A heavy robot's lower arm joins its shoulder reducer to its elbow reducer, both on the arm's right, and leads eight cables from one to the other. Sizes run from the shoulder axis and the robot's middle plane. The shoulder output lies 124 mm left (280 mm pilot, eighteen M16 and a 12 mm pin on 236 mm). The elbow output lies 1,075 mm up and 244 mm left (245 mm pilot, fourteen M16 and a 12 mm pin on 204 mm). A balancing rod pulls with up to 30.7 kN on a 40 mm pin, 185 mm behind the shoulder axis; its eye needs the space from 157 to 207 mm left. At the ends of travel, buffers 243 mm out and 44 mm left stand 32 mm either side of a line 42° ahead of the arm, and must find something to hit. So must a lug on the elbow housing, 222 to 264 mm from the elbow axis and reaching 166 mm left, at the ends of the elbow's travel. Bending reaches 9.6 kN m at the shoulder. The hall is dusty, and 3,000 are needed a year.

The arm has to be stiff in bending and also in twist, because it stands beside the load's plane. That calls for a closed box, and the cables can then run inside it. Ductile iron, sand-cast round one long core and a flat one for the balancing rod's slot, gives box, hubs and both stop blocks in one piece.

Halfway up, the box is 253 mm deep and 184 mm wide with walls of about 11 mm. Even the full shoulder moment would give only 9.6 x 10⁶ / 610,000 = 16 MPa there, and about twice that beside the cable window, so stiffness sets the size. The beam shifts sideways on its way up to meet the elbow face, 120 mm further left.

Each hub has a 26 mm floor under its M16 screws. The balancer pin is held on both sides of a 50 mm slot, so it is not loaded as a cantilever. A window in the rear wall lets the cables out below the elbow. Both reducer seats are milled in one set-up, which keeps the two axes parallel.

The model, in build123d:

```python
"""Lower arm."""

from collections import namedtuple
from functools import cache
from math import atan2, cos, degrees, hypot, radians, sin, tan
from build123d import *

Setup = namedtuple("Setup", "name plane cuts")  # what is machined from one side, in that plane's coordinates
Seat = namedtuple("Seat", "name d z top core at lead", defaults=[0, (0, 0), 0])  # round, from top down to z, about a cored hole
Pad = namedtuple("Pad", "name x0 y0 x1 y1 z")  # a faced rectangle
Rim = namedtuple("Rim", "name corners z size")  # the broken edge round a face
Holes = namedtuple("Holes", "kind spots z d depth drill drill_depth")
Bolts = namedtuple("Bolts", "spots d length depth")  # depth: of the thread that takes them
Reducer = namedtuple("Reducer", "axis flange thick spigot deep body carrier face bore case out dowel seals ratio grams rating")
pitches = {3: 0.5, 4: 0.7, 5: 0.8, 6: 1, 8: 1.25, 10: 1.5, 12: 1.75, 16: 2, 20: 2.5}
tap_drills = {3: 2.5, 4: 3.3, 5: 4.2, 6: 5, 8: 6.8, 10: 8.5, 12: 10.2, 16: 14, 20: 17.5}
clearances = {3: 3.4, 4: 4.5, 5: 5.5, 6: 6.6, 8: 9, 10: 11, 12: 13.5, 16: 17.5, 20: 22}
ways = {"up": (0, 0, 1), "down": (0, 0, -1), "left": (0, 1, 0), "right": (0, -1, 0), "front": (1, 0, 0), "rear": (-1, 0, 0)}


def facing(way, x=0, y=0, z=0):
    return Plane((x, y, z), x_dir=(0, 1, 0) if way in ("front", "rear") else (1, 0, 0), z_dir=ways[way])


def polar(r, angle, at=(0, 0)):
    return at[0] + r * cos(radians(angle)), at[1] + r * sin(radians(angle))


def circle_of(count, across, start=None, at=(0, 0)):
    return tuple(polar(across / 2, (180 / count if start is None else start) + k * 360 / count, at) for k in range(count))


def grid(xs, ys):
    return tuple((x, y) for x in xs for y in ys)


def oblong(x0, y0, x1, y1, r=0):
    return [(x0, y0, r), (x1, y0, r), (x1, y1, r), (x0, y1, r)]


def centred(w, h, r=0, at=(0, 0)):
    return oblong(at[0] - w / 2, at[1] - h / 2, at[0] + w / 2, at[1] + h / 2, r)


def swung(corners, angle):
    return [(*polar(hypot(x, y), degrees(atan2(y, x)) + angle), *r) for x, y, *r in corners]


def mirrored(corners):
    return [(x, -y, *r) for x, y, *r in corners]


def tapped(spots, z, d, depth, through=None):
    return Holes("tap", spots, z, d, depth, tap_drills[d], through or depth + 1.6 * pitches[d])


def drilled(spots, z, d, depth):
    return Holes("drill", spots, z, d, depth, d, depth)


def cleared(spots, z, screw, depth):
    return drilled(spots, z, clearances[screw], depth)


def reamed(spots, z, d, depth):
    return Holes("ream", spots, z, d, depth, d - (0.15 if d <= 12 else 0.25), depth + 0.6)


arm_length = 1075
cast_draft = 1.5
stock = 3
lead_in = 0.8
grease_d = 8
access_d = 16
rv2 = Reducer("J2", 370, 38, 324, 45, 62, 280, 74, 56, Bolts(circle_of(24, 348), 12, 60, 25), Bolts(circle_of(18, 236), 16, 50, 28), (118, 12), ((299.3, 5.7), (189.3, 5.7)), 192, 66000, "size 500, wide flange, 4900 N m")
rv3 = Reducer("J3", 325, 33, 280, 45, 58, 245, 74, 56, Bolts(circle_of(16, 304), 12, 55, 25), Bolts(circle_of(14, 204), 16, 50, 28), (102, 12), ((259.3, 5.7), (159.3, 5.7)), 185, 57000, "size 500N, 4900 N m")
dowel_length = {6: 16, 8: 16, 10: 20, 12: 24, 16: 50, 20: 80}


def carrier_seat(rv, z, top, core):
    """The pilot recess and dowel hole that take a reducer's carrier."""
    x, d = rv.dowel
    return [Seat(f"{rv.axis} carrier pilot", rv.carrier, z, top, core, lead=lead_in), reamed([(x, 0)], z, d, dowel_length[d] / 2 + 1)]


j2_case_y = 50
stop_r = 243
stop_angle = 42
stop_w = 60
balancer_y = 182
arm_parting, arm_wall, arm_corner = 256, 11, 22
arm_rows = [(60, -150, 150, 126, 272), (100, -123, 162, 126, 273), (140, -100, 172, 126, 274), (180, -82, 180, 125, 277), (220, -70, 186, 118, 282), (260, -63, 190, 105, 286),
            (300, -60, 192, 95, 291), (380, -58, 195, 91, 298), (460, -58, 195, 103, 303), (540, -58, 195, 123, 307),
            (620, -58, 195, 146, 310), (700, -58, 195, 170, 313), (780, -63, 194, 195, 315), (860, -80, 190, 222, 316), (940, -112, 184, 240, 316), (1020, -150, 172, 242, 316), (1080, -160, 160, 242, 316)]  # Z, X from, X to, Y from, Y to
arm_room_rows = [(70, -100, 130, 146, 268), (105, -93, 146, 146, 270), (140, -85, 160, 145, 272), (180, -76, 174, 141, 277), (220, -68, 184, 130, 282), (260, -63, 190, 111, 286),
                 *arm_rows[6:14], (880, -86, 189, 229, 316)]
shoulder_face, elbow_case_y, hub_floor = j2_case_y + rv2.face, 170, 26
elbow_face = elbow_case_y + rv3.face
shoulder_hub = [(0, 113), (158, 113), (160, 118), (196, 118, 4), (200, arm_parting), (199.5, 277, 8), (0, 277)]
elbow_hub_y = 320
elbow_hub = [(0, 233), (138, 233), (140, 238), (177.5, 238, 5), (178, arm_parting), (176, 318, 12), (154, 318), (152, elbow_hub_y + stock), (0, elbow_hub_y + stock)]
shoulder_recess_r, elbow_recess_r = 168, 128
crank_r, crank_boss_d, crank_face_y, eye_slot = 185, 96, 279, (-128, balancer_y - 25, balancer_y + 25)
stop_block, stop_block_y = swung(centred(stop_w + 4, stop_w + 4, 10, (0, stop_r)), -stop_angle), (-8, 192)
elbow_stop, elbow_stop_y = oblong(-52, 795, 52, 840, 10), 150
elbow_stop_room = oblong(-41, 806, 41, 829, 6)  # cored out from inside the beam
hub_clamp_z, hub_clamp_y = 148, 205
arm_earth = (55, -60)
arm_window, arm_pad_x, arm_pad_z, arm_pad_y = oblong(-110, 668, -30, 750, 16), -64, (585, 655), 222  # the cable's way out
hub_screws, arm_grease = circle_of(4, 282), ((0, 50), (0, -50))
arm_pad = Plane((arm_pad_x + (arm_parting - arm_pad_y) * tan(radians(cast_draft)), arm_pad_y, 612), x_dir=(0, 0, 1), z_dir=(-cos(radians(cast_draft)), -sin(radians(cast_draft)), 0))
arm_sides = [
    Setup("shoulder seat", facing("right"), [Seat("hub land", 322, -116, -113, 270), *carrier_seat(rv2, -shoulder_face, -116, 148), Seat("crank pin bore", 40, -eye_slot[1] - 2, -117, 0, (-crank_r, 0)),
                                             cleared(rv2.out.spots, -shoulder_face, 16, hub_floor + 4)]),
    Setup("elbow seat", facing("right", z=arm_length), [Seat("hub land", 282, -236, -233, 235), *carrier_seat(rv3, -elbow_face, -236, 148), cleared(rv3.out.spots, -elbow_face, 16, hub_floor + 4)]),
    Setup("shoulder recess", facing("left"), [Seat("bolt land", 266, shoulder_face + hub_floor, shoulder_face + hub_floor + stock, 200), Seat("crank boss", crank_boss_d + 2, crank_face_y, crank_face_y + stock, 0, (-crank_r, 0)),
                                             Seat("crank pin bore", 40, eye_slot[2] - 2, crank_face_y, 0, (-crank_r, 0), lead_in), tapped(circle_of(4, 70, at=(-crank_r, 0)), crank_face_y, 8, 16),
                                             tapped(arm_grease, shoulder_face + hub_floor - 2, grease_d, 12, 38), tapped([(0, 0)], shoulder_face + hub_floor - 2, access_d, 21, 24),
                                             tapped(grid((-20, 20), (-hub_clamp_z,)), hub_clamp_y, 6, 14), tapped([arm_earth], shoulder_face + hub_floor - 2, 6, 13)]),
    Setup("elbow recess", facing("left", z=arm_length), [Seat("cover land", 310, elbow_hub_y, elbow_hub_y + 2 * stock, 2 * elbow_recess_r - 8), Seat("bolt land", 234, elbow_face + hub_floor, elbow_face + hub_floor + stock, 168),
                                                        tapped(hub_screws, elbow_hub_y, 6, 12), tapped(arm_grease, elbow_face + hub_floor - 2, grease_d, 12, 38), tapped([(0, 0)], elbow_face + hub_floor - 2, access_d, 21, 24)]),
    Setup("cable pad", arm_pad, [tapped(grid((0,), (-20, 20)), 0, 8, 16, 22)])]


def outline(corners):
    """A face through the corners, each rounded by its radius."""
    if sum(a[0] * b[1] - a[1] * b[0] for a, b in zip(corners, [*corners[1:], corners[0]])) < 0:
        corners = corners[::-1]
    points, runs = [Vector(c[0], c[1]) for c in corners], []
    for k, (p, corner) in enumerate(zip(points, corners)):
        a, b = (points[k - 1] - p).normalized(), (points[(k + 1) % len(points)] - p).normalized()
        r, half = corner[2] if len(corner) > 2 else 0, radians(a.get_angle(b)) / 2
        runs.append([p + a * r / tan(half), p + (a + b).normalized() * (r / sin(half) - r), p + b * r / tan(half)] if r else [p])
    edges = []
    for run, following in zip(runs, runs[1:] + runs[:1]):
        if len(run) > 1:
            edges.append(Edge.make_three_point_arc(*run))
        if (run[-1] - following[0]).length > 1e-6:
            edges.append(Edge.make_line(run[-1], following[0]))
    if all(e.geom_type == GeomType.CIRCLE for e in edges):
        edges = [Edge.make_circle(edges[0].radius, Plane(edges[0].arc_center))]
    return Face(Wire(edges))


def slab(plane, corners, z0, z1, taper=0, mode=Mode.ADD):
    """Extrudes the outline from z0 to z1 of the plane; it narrows on the way by the taper."""
    start = Plane(plane.offset(z0).origin, x_dir=plane.x_dir, z_dir=plane.z_dir * (z1 - z0))
    return extrude(start * outline(corners if z1 > z0 else mirrored(corners)), abs(z1 - z0), taper=taper, mode=mode)


def turned(plane, corners, mode=Mode.ADD):
    """Revolves the (r, z) outline about the plane's normal."""
    return revolve(plane * (Plane.XZ * outline(corners)), Axis(plane.origin, plane.z_dir), mode=mode)


def boss(plane, d, z0, z1, spots=((0, 0),), taper=0, mode=Mode.ADD):
    """A cylinder or cone at each spot, d across at z0."""
    h, axis = abs(z1 - z0), plane.z_dir * (1 if z1 > z0 else -1)
    feet = [Plane(plane.from_local_coords((x, y, z0)), x_dir=plane.x_dir, z_dir=axis) for x, y in spots]
    return add([Solid.make_cone(d / 2, d / 2 - h * tan(radians(taper)), h, p) if taper else Solid.make_cylinder(d / 2, h, p) for p in feet], mode=mode)


def holes(plane, *groups):
    for h in groups:
        point = 0 if h.kind == "counterbore" else 0.3 * h.drill
        step = [(h.d / 2, -h.depth), (h.drill / 2, -h.depth)] if h.kind == "tap" and h.drill_depth > h.depth else []
        line = [(0, 1), (h.d / 2, 1), *step, (h.drill / 2 if step else h.d / 2, -h.drill_depth), (0, -h.drill_depth - point)]
        tool = Solid.revolve(Plane.XZ * outline(line), 360, Axis.Z)
        add([plane * Pos(x, y, h.z) * tool for x, y in h.spots], mode=Mode.SUBTRACT, clean=False)


def break_edge(plane, edge):
    """A chamfer of 45 degrees that runs out 0.5 beyond the outline."""
    foot, height = Face(outline(edge.corners).outer_wire().offset_2d(0.5)), edge.size + 0.5
    tool = Solid.extrude(foot, (0, 0, height + 0.5)) - Solid.extrude_taper(foot, (0, 0, height + 0.5), 45)
    add(plane * Pos(0, 0, edge.z - height) * tool, mode=Mode.SUBTRACT)


def machine(*sides):
    for side in sides:
        for cut in side.cuts:
            if isinstance(cut, Pad):
                slab(side.plane, oblong(*cut[1:5], 10), cut.z, cut.z + 2 * stock, mode=Mode.SUBTRACT)
            elif isinstance(cut, Seat):
                r, lead = cut.d / 2, cut.lead
                mouth = [(r, cut.top - lead), (r + lead, cut.top)] if lead else [(r, cut.top)]
                turned(Plane(side.plane.location * Pos(*cut.at)), [(0, cut.z), (r, cut.z), *mouth, (0, cut.top)], Mode.SUBTRACT)
            elif isinstance(cut, Rim):
                break_edge(side.plane, cut)
            else:
                holes(side.plane, cut)


ACROSS = facing("right")  # outlines in (X, Z)


def across(corners, y0, y1, taper=0, mode=Mode.ADD):
    return slab(ACROSS, corners, -y0, -y1, taper, mode)


def arm_section(z, x0, x1, y0, y1, wall=0):
    """Across the beam: its front and rear faces lean in from the parting."""
    slope, inner = tan(radians(cast_draft)), min(arm_corner, arm_parting - y0 - 4)
    if wall:
        return Plane.XY.offset(z) * outline(oblong(x0 + wall + 2, y0 + wall, x1 - wall - 2, y1 - wall, 12))
    low, high, outer = (arm_parting - y0) * slope, (y1 - arm_parting) * slope, min(arm_corner, y1 - arm_parting - 4)
    return Plane.XY.offset(z) * outline([(x0 + low, y0, inner), (x1 - low, y0, inner), (x1, arm_parting), (x1 - high, y1, outer), (x0 + high, y1, outer), (x0, arm_parting)])


@cache
def arm_skin():
    with BuildPart() as part:
        loft([arm_section(*row) for row in arm_rows])
        turned(facing("left"), shoulder_hub)
        turned(facing("left", z=arm_length), elbow_hub)
        for z, face in ((0, shoulder_face), (arm_length, elbow_face)):
            boss(facing("left", z=z), 152, face - 12, face + stock, taper=8, mode=Mode.SUBTRACT)
        for y in (120, crank_face_y + stock):
            boss(facing("left"), crank_boss_d, arm_parting, y, [(-crank_r, 0)], cast_draft)
        across(stop_block, stop_block_y[1], stop_block_y[0], 1)
        across(elbow_stop, arm_parting - 20, elbow_stop_y, cast_draft)
        across(oblong(arm_pad_x, arm_pad_z[0], -40, arm_pad_z[1], 4), arm_parting, arm_pad_y - 36, cast_draft)
    return part.part


@cache
def arm_core():
    low, high = shoulder_face + hub_floor, elbow_face + hub_floor
    with BuildPart() as part:
        loft([arm_section(*row, arm_wall) for row in arm_room_rows])
        turned(facing("left"), [(0, low - 2), (100, low - 2), (102, low + stock), (131, low + stock), (133, low - 2), (shoulder_recess_r - 3, low - 2, 10), (shoulder_recess_r, arm_parting), (shoulder_recess_r - 2, 340), (0, 340)])
        turned(facing("left", z=arm_length), [(0, high - 2), (84, high - 2), (86, high + stock), (115, high + stock), (117, high - 2), (elbow_recess_r, high - 2, 6), (elbow_recess_r - 3, 380), (0, 380)])
        for y in (arm_pad_y - 26, 284):
            across(arm_window, arm_parting, y, cast_draft)
        across(oblong(-40, 850, 80, 1000), 276, 303)
        across(elbow_stop_room, arm_parting - 20, elbow_stop_y + arm_wall, cast_draft)
        across(centred(70, 27, 6, (0, hub_clamp_z)), low - 12, hub_clamp_y, 1, Mode.SUBTRACT)
        boss(facing("left"), crank_boss_d - 4, low - 12, crank_face_y + 2, [(-crank_r, 0)], mode=Mode.SUBTRACT)
    return part.part


@cache
def arm_slot():
    with BuildPart() as part:
        slab(Plane.XY, oblong(-240, eye_slot[1], eye_slot[0], eye_slot[2], 4), -175, 175)
    return part.part


skin = arm_skin()
cores = [arm_core(), arm_slot()]
sides = arm_sides

with BuildPart() as part:
    add(skin)
    add(cores, mode=Mode.SUBTRACT)
    machine(*sides)

result = part.part
```
